Two of these plates, side by side, form the arm that swings the front of a heated mould open and clamps it shut against steam. Twenty are needed a year.

Measured from the main pivot, x rearward and z up, mould shut:

- Three 8 mm pivot bolts: main (0, 0), drive rod (1.5, -38), mould bracket (-33, 133).
- The pair takes 2,700 N from the rod and 770 N at the mould, both forward.
- The arm turns 51°. Meanwhile the bracket turns 19° relative to it, and the lower corner of its foot moves from (-11, 117) to (-18, 111).
- A lead strip is screwed on with M3 at (-53, 111) and (-30, 1); an earth lug with M4 at (-4, -18).
- The mould beside it runs at 210 °C and is wiped with wet cloths.

The plate is a flat lever close to a hot, damp mould, so 304 sheet needs no coating. I cut it by laser from 5 mm and ream the three pivot holes together in one jig, because their spacing sets how the mould closes.

The outline is broad at the pivot and narrows toward the mould. Its weakest section is about 18 mm above the pivot, where it is some 50 mm wide. The moment there is 770 N × 115 mm = 89 N m, and two plates of 5 mm carry it at about 21 MPa.

The rear edge is cut back to x = -25 at z = 116, which clears the bracket's foot as it turns. Around the rod's pin at least 9 mm of metal is left between hole and edge. The strip's and the earth lug's screws are tapped straight into the plate. Both plates are mounted facing the same way, so one drawing serves both.

The model, in CadQuery:

```python
"""Lower arm plate, drawn flat: the main pivot is the origin, y is the brief's z, and z runs through the thickness.

The constants below count from the machine's own zero, from which the main pivot lies at LOWER_PIVOT.
"""

import math
import cadquery as cq

LEAD_IN = 0.3
ARM_T = 5
PIVOT_D = 8
LOWER_PIVOT = (-63, 98)
LOWER_PIN = (-61.5, 60)
LOWER_TIP = (-96, 231)
LOWER_ARM = [(-126, 244, 24), (-83, 244, 13), (-83, 224, 8), (-88, 214, 6), (-65, 116, 10), (-48.5, 106, 14), (-48.5, 47, 13), (-76, 47, 20), (-112, 76, 40)]
LOWER_STRIP_SCREWS = [(-116, 209), (-93, 99)]
EARTH_SCREW = 4
ARM_LUGS = [((-67, 80), 170), ((122, 355), 150)]


def outline(corners, origin=(0, 0)):
    """A closed line through corners (x, y, radius), each one rounded."""
    points = [cq.Vector(x - origin[0], y - origin[1]) for x, y, _ in corners]
    turns = []
    for k, (here, (_, _, radius)) in enumerate(zip(points, corners)):
        back = (points[k - 1] - here).normalized()
        ahead = (points[(k + 1) % len(points)] - here).normalized()
        half = back.getAngle(ahead) / 2
        run = radius / math.tan(half)
        middle = here + (back + ahead).normalized() * (radius / math.sin(half) - radius)
        turns.append([(p.x, p.y) for p in (here + back * run, middle, here + ahead * run)])

    start, middle, end = turns[0]
    wire = cq.Workplane("XY").moveTo(*start).threePointArc(middle, end)
    for start, middle, end in turns[1:]:
        wire = wire.lineTo(*start).threePointArc(middle, end)
    return wire.close()


def from_pivot(places):
    return [(x - LOWER_PIVOT[0], z - LOWER_PIVOT[1]) for x, z in places]


threads = {3: LOWER_STRIP_SCREWS, EARTH_SCREW: [ARM_LUGS[0][0]]}

# The bores that fit something have a lead-in
plate = (
    outline(LOWER_ARM, LOWER_PIVOT)
    .extrude(ARM_T)
    .faces(">Z")
    .workplane(origin=(0, 0, ARM_T))
    .pushPoints(from_pivot([LOWER_PIVOT, LOWER_PIN, LOWER_TIP]))
    .cskHole(PIVOT_D, PIVOT_D + 2 * LEAD_IN, 90)
)
for d, screws in threads.items():
    plate = (
        plate.faces(">Z")
        .workplane(origin=(0, 0, ARM_T))
        .pushPoints(from_pivot(screws))
        .hole(d)
    )

result = plate
```
